The front of a 4.2 kg cleaning robot rests on a small swivelling caster. This is its roller.

- It turns freely on a plain steel pin, 3.0 mm across, whose axis is 11 mm above the floor.
- The fork leaves a gap at least 20 mm wide, and room for a radius of 12 mm about the pin.
- Load: up to 21 N, when the drive wheels carry only their spring load.
- Speed: 0.3 m/s, about 260 rpm.
- The caster swivels on the spot under load, on wood, tile and carpet, and must not mark them.
- Grit, hair and a film of water; no lubrication after assembly.
- 200,000 a year.

At 11 mm radius the roller fills the height over the floor and keeps 1 mm to the fork. Its rim is 18 mm wide, to spread the load on carpet. The tread is crowned by 1.8 mm from middle to edge, so on a hard floor it touches near its centre and scrubs little as the caster swivels.

Unfilled PA6 runs dry on steel and has no glass to scratch a floor. The bearing pressure averages 21 / (3 × 19) = 0.4 MPa. The bore is 3.2 mm in the middle and opens to 3.4 mm at the ends, which is the draft for two core pins that meet there.

A solid roller would sink as it cooled. I leave a hub, a 2 mm web and a rim, and part the mould at the crown. The hub stands 0.5 mm past the rim on each side, so only its small end faces rub on the fork.

The part in build123d (millimetres):

```python
"""Caster roller."""

import math
from build123d import *

CASTER_D = 22
CASTER_W = 19


def shape(*corners, r=0):
    """A closed outline. A corner is (x, y) or (x, y, radius); ("arc", x, y) between two corners bends that side through the point."""
    edges, ends, n = [], [], len(corners)
    for k, c in enumerate(corners):
        before, after = corners[k - 1], corners[(k + 1) % n]
        if c[0] == "arc":
            ends.append(None)
            continue
        p, radius = Vector(c[:2]), c[2] if len(c) > 2 else r
        if radius and "arc" not in (before[0], after[0]):
            u, v = (Vector(before[:2]) - p).normalized(), (Vector(after[:2]) - p).normalized()
            half = math.acos(u.dot(v)) / 2
            ends.append((p + u * (radius / math.tan(half)), p + (u + v).normalized() * (radius / math.sin(half) - radius), p + v * (radius / math.tan(half))))
        else:
            ends.append((p, None, p))
    for k, end in enumerate(ends):
        if end is None:
            continue
        if end[1] is not None:
            edges.append(Edge.make_three_point_arc(*end))
        after = ends[(k + 1) % n]
        if after is None:
            edges.append(Edge.make_three_point_arc(end[2], corners[(k + 1) % n][1:], ends[(k + 2) % n][0]))
        elif (after[0] - end[2]).length > 1e-6:
            edges.append(Edge.make_line(end[2], after[0]))
    face = Face(Wire(edges))
    return face if face.normal_at().Z > 0 else -face


def lathe(*profile, at=(0, 0), r=0):
    """A solid of revolution about Z from corners (radius, z)."""
    return Pos(*at) * Solid.revolve(Plane.XZ * shape(*profile, r=r), 360, Axis.Z)


r, half = CASTER_D / 2, CASTER_W / 2
with BuildPart() as roller:
    add(lathe((1.7, -half), (3.2, -half), (3.3, -1), (r - 3.8, -1), (r - 3.6, 0.5 - half), (r - 1.8, 0.5 - half), ("arc", r, 0), (r - 1.8, half - 0.5), (r - 3.6, half - 0.5), (r - 3.8, 1), (3.3, 1), (3.2, half), (1.7, half), (1.6, 0)))

result = roller.part
```
